- Holds a motor controller upright behind a motor, and leads its power stage's heat into the motor's water coil.
- Datum: midway between two M3 threads, 41 apart, on top of a level plate. Sizes in mm; x to the right seen from the front, heights from the plate.
- Board: front face 2.9 forward of the datum; holes at x ±21, heights 8 and 51, for M3 standoffs.
- Hot area: 24 x 30 on that face, centred at x 0, height 30; a soft thermal pad lies on it.
- Board capacitors stand 10.2 forward at x 17 to 27.5, heights 14 to 37, and, further in, above 60.
- Coil: upright, 55.2 outside, axis at x -1.4, 34.9 forward; heights 0.6 to 42.6. Its place varies slightly.
- Motor: 42 diameter on the same axis, up to height 66.5.
- Supply leads and a coil leg pass the plate at x -15 to 16.
- 100 a year.

Heat has to cross from board to coil by a short metal path, and 100 a year suit no tooling. So this is one 1.5 mm sheet of 5052, laser-cut and bent.

Its web stands between board and coil. It leaves 0.4 mm to the coil, for thermal filler, and 2.5 mm to the board, for the pad. The web is 51 mm wide at the standoffs but only 26 mm between them: that still covers the 24 mm hot area and lets the capacitors stand forward past its edge.

Two feet, 9.5 mm wide, turn back onto the plate and leave 32 mm between them for the supply leads and the coil's leg. Their 4 mm holes give the M3 screws 0.5 mm of play, so the web can follow the coil before it is tightened.

Above the coil the sheet bends forward under the upper capacitors. This shelf is cut out round the motor and ends in two upturned horns.

The part in FreeCAD (millimetres):

```python
"""Board bracket. Origin: the middle of the web's front face, on the inner plate."""

from math import sqrt
import FreeCAD as App
import Part
from FreeCAD import Vector

CASE_D = 76
MOTOR_Y = -6
PLATE_Z, PLATE_T = 36, 5
DECK = PLATE_Z + PLATE_T
NOTCH_R = 2
MOTOR_D = 42
SLEEVE_D = 46
TUBE_D = 4.6
COIL_R = (SLEEVE_D + TUBE_D) / 2
SHEET_T, BEND_R = 1.5, 1.5
BOARD_X = -30
BOARD_HOLE_X = 21
BOARD_HOLE_Z = (49, 92)
BRACKET_W, BRACKET_WAIST_W, BRACKET_WAIST_Z, BRACKET_R = 51, 26, (53, 87.5), 3
FILLER_GAP = 0.4
BRACKET_Y = MOTOR_Y + COIL_R + TUBE_D / 2 + FILLER_GAP
SHELF_Z, SHELF_Y, HORN_Y, HORN_W, HORN_TOP = 98.5, 15.5, 8, 7.5, 111
FOOT_W, FOOT_END, FOOT_GAP_Z = 9.5, 33, 47
FOOT_SCREW_X, FOOT_SCREW_Y, FOOT_HOLE = 20.5, 28.9, 4  # wide holes let it follow the coil
STANDOFF_HOLE = 4.2
CLEAR = 1  # how far cutting shapes run past the sheet


def rounded_face(corners):
    """A flat face from its square corners, each a point and a radius."""
    points = [p for p, r in corners]
    arcs = []
    for i, (p, r) in enumerate(corners):
        back = (points[i - 1] - p).normalize()
        ahead = (points[(i + 1) % len(points)] - p).normalize()
        arcs.append((p + back * r, p + (back + ahead) * (r * (1 - sqrt(0.5))), p + ahead * r))
    edges = []
    for i, (start, middle, end) in enumerate(arcs):
        edges.append(Part.LineSegment(arcs[i - 1][2], start).toShape())
        if corners[i][1] > 0:
            edges.append(Part.Arc(start, middle, end).toShape())
    return Part.Face(Part.Wire(edges))


def bent_strip(x):
    """The side view of the bent sheet, in the plane at x."""
    outer = BEND_R + SHEET_T
    end, top = FOOT_END - BRACKET_Y, HORN_TOP - DECK
    horn, shelf = HORN_Y - BRACKET_Y, SHELF_Z - DECK
    corners = [
        (end, 0, 0),
        (0, 0, outer),
        (0, shelf, BEND_R),
        (horn, shelf, outer),
        (horn, top, 0),
        (horn + SHEET_T, top, 0),
        (horn + SHEET_T, shelf + SHEET_T, BEND_R),
        (SHEET_T, shelf + SHEET_T, outer),
        (SHEET_T, SHEET_T, BEND_R),
        (end, SHEET_T, 0),
    ]
    return rounded_face([(Vector(x, y, z), r) for y, z, r in corners])


FOOT_SCREWS = [(BOARD_X + i * FOOT_SCREW_X, FOOT_SCREW_Y) for i in (-1, 1)]
BOARD_SCREWS = [(BOARD_X + i * BOARD_HOLE_X, z) for i in (-1, 1) for z in BOARD_HOLE_Z]


def bracket_web(y):
    """The bracket seen from the front, from its feet up, in the plane at y."""
    low, high = (z - DECK for z in BRACKET_WAIST_Z)
    side, waist, gap = BRACKET_W / 2, BRACKET_WAIST_W / 2, BRACKET_W / 2 - FOOT_W
    half = [
        (gap, FOOT_GAP_Z - DECK, NOTCH_R),
        (gap, -CLEAR, 0),
        (side, -CLEAR, 0),
        (side, low, BRACKET_R),
        (waist, low, BRACKET_R),
        (waist, high, BRACKET_R),
        (side, high, BRACKET_R),
        (side, HORN_TOP - DECK + CLEAR, 0),
    ]
    corners = half + [(-x, z, r) for x, z, r in reversed(half)]
    return rounded_face([(Vector(x, y, z), r) for x, z, r in corners])


width = BRACKET_W + 2 * CLEAR
bracket = bent_strip(-width / 2).extrude(Vector(width, 0, 0))
bracket = bracket.common(bracket_web(-CASE_D / 2).extrude(Vector(0, CASE_D, 0)))

# room for the motor
x, y, z = BRACKET_W / 2 - HORN_W, SHELF_Y - BRACKET_Y, SHELF_Z - DECK - CLEAR
room = rounded_face([
    (Vector(-x, y - MOTOR_D, z), NOTCH_R),
    (Vector(x, y - MOTOR_D, z), NOTCH_R),
    (Vector(x, y, z), NOTCH_R),
    (Vector(-x, y, z), NOTCH_R),
])
bracket = bracket.cut(room.extrude(Vector(0, 0, HORN_TOP - SHELF_Z + 2 * CLEAR)))

for x, z in BOARD_SCREWS:
    hole = Part.makeCylinder(STANDOFF_HOLE / 2, SHEET_T, Vector(x - BOARD_X, 0, z - DECK), Vector(0, 1, 0))
    bracket = bracket.cut(hole)
for x, y in FOOT_SCREWS:
    hole = Part.makeCylinder(FOOT_HOLE / 2, SHEET_T, Vector(x - BOARD_X, y - BRACKET_Y, 0))
    bracket = bracket.cut(hole)

result = bracket
Part.show(result)
```
